- One of two side arms that carry a 15 kg brush unit ahead of a robot, and by which people lift it.
- Datum: the pivot, a 12 mm pin; x rearwards, z up, in the arm's own frame.
- Brush, 160 mm in diameter: axis at (-187, -70).
- Welded through the arm: 20 mm tubes at (-285, -55) and (-75, -55); 12 mm pipes at (-255, 3) and (-105, 3).
- 6 mm locking pin at (96.5, 3).
- A 30 mm long stop pad is welded on at x 87, its top at z 12.
- A hood's top lies at z 23; gloved hands, a 12 mm hose and a 10 mm cable beside it need an opening above it. A clip-on rubber trim covers the edge that the hands hold, and takes 5 mm of the opening's height.
- With the pivot pin drawn, the arm rests on a screw head 22.3 mm plumb below the pivot, at any tilt from 3° to 31° front up.
- Room across: 16 mm.
- Load: half the unit, centred near the brush.
- Wet, outdoors, rough handling.
- 200 a year.

One flat plate can be bracket, lever and handle, so I laser-cut the arm from 4 mm 304. Stainless welds to the tubes and stands wet use without paint.

An arch of 84 mm radius clears the bristles by 4. Tubes and pipes pass through holes 0.2 larger than themselves, so they line up for welding. Above the hood the plate forms a handle with an opening of about 143 × 42 mm under a 13 mm bar. The trim leaves 37 of its height, and hose and cable leave about 110 of its length, enough for a gloved hand.

Round the pivot the lower edge is an arc of 22 mm radius, from 30° ahead of its lowest point to 43° behind it. It therefore stays 0.3 above the screw head at every angle, and settles on it when the pin is drawn. The pivot hole is reamed to 12.1. The lock hole is 6.6, so the pin finds it easily.

Half the unit, at most 0.20 m from the pivot, gives 7.5 × 9.81 × 0.20 = 14.7 N m there. With the hole taken out that is about 27 MPa, which leaves plenty for drops.

The model, in CadQuery:

```python
"""Carrier arm, drawn flat: x (u) runs back from the front edge of the hood's top, y (w) up from that top, and z through the plate. The pivot lies at (303.2, -23.4)."""

import math
import cadquery as cq

PIVOT_X, PIVOT_Z, PIVOT_HOLE, PIVOT_BOSS = -450, 130, 12.1, 22
LOCK_X, LOCK_Z, LOCK_HOLE = -360, 95, 6.6
RIDGE_X, RIDGE_Z, PARK_ANGLE = -720, 270, 23
BRUSH_U = 116
BRUSH_W = -93
TUBE_D = 20
TUBES = [(18, -78), (228, -78)]
PIPE_D = 12
PIPES = [(48, -20), (198, -20)]
ARM_T = 4
ARM_ARCH = 84
ARM_TAIL = 12
ARM_NOSE = (0, -110)
ARM_NOSE_R = 24
TAIL_L, TAIL_LOW = 110, 16  # behind and below the pivot
HANDLE = [(24, -2), (42, 55), (206, 55), (228, 22), (234, -2)]
HAND_HOLE = [(64, 0), (56, 42), (200, 42), (206, 0)]


def sin(degrees):
    return math.sin(math.radians(degrees))


def cos(degrees):
    return math.cos(math.radians(degrees))


def in_hood(x, z):
    """u and w of a point of the parked robot."""
    dx, dz = x - RIDGE_X, z - RIDGE_Z
    return dx * cos(PARK_ANGLE) - dz * sin(PARK_ANGLE), dx * sin(PARK_ANGLE) + dz * cos(PARK_ANGLE)


PIVOT_U, PIVOT_W = in_hood(PIVOT_X, PIVOT_Z)


def rod(d, length, points):
    return cq.Workplane("XY").pushPoints(points).circle(d / 2).extrude(length)


def arch(back, t):
    """A plate that spans the brush and is threaded on both tubes and both pipes; back is its edge from the ridge on."""
    plate = (
        cq.Workplane("XY")
        .polyline([ARM_NOSE, (ARM_NOSE[0], -66), *back])
        .close()
        .extrude(t)
    )
    plate = plate.edges("|Z").edges("not <Y").fillet(8)
    plate = plate.edges("|Z").edges("<Y").fillet(ARM_NOSE_R)
    plate = plate.cut(rod(2 * ARM_ARCH, t, [(BRUSH_U, BRUSH_W)]))

    def arch_foot(edge):
        c = edge.Center()
        return c.y < BRUSH_W - 1 and abs(math.dist((c.x, c.y), (BRUSH_U, BRUSH_W)) - ARM_ARCH) < 0.01

    return (
        plate.edges("|Z")
        .filter(arch_foot)
        .fillet(3)
        .cut(rod(TUBE_D + 0.2, t, TUBES))
        .cut(rod(PIPE_D + 0.2, t, PIPES))
    )


top, low, end = PIVOT_W + ARM_TAIL, PIVOT_W - TAIL_LOW, PIVOT_U + TAIL_L
arm = arch([*HANDLE, (250, top), (end, top), (end, low), (PIVOT_U - 8, low), (244, -95)], ARM_T)

boss = (  # rests on the screw head
    cq.Workplane("XY")
    .moveTo(PIVOT_U - PIVOT_BOSS, PIVOT_W)
    .threePointArc((PIVOT_U, PIVOT_W - PIVOT_BOSS), (PIVOT_U + PIVOT_BOSS, PIVOT_W))
    .close()
    .extrude(ARM_T)
)
hand_hole = cq.Workplane("XY").polyline(HAND_HOLE).close().extrude(ARM_T).edges("|Z").fillet(10)

result = (
    arm.union(boss)
    .cut(hand_hole)
    .cut(rod(PIVOT_HOLE, ARM_T, [(PIVOT_U, PIVOT_W)]))
    .cut(rod(LOCK_HOLE, ARM_T, [in_hood(LOCK_X, LOCK_Z)]))
)
```
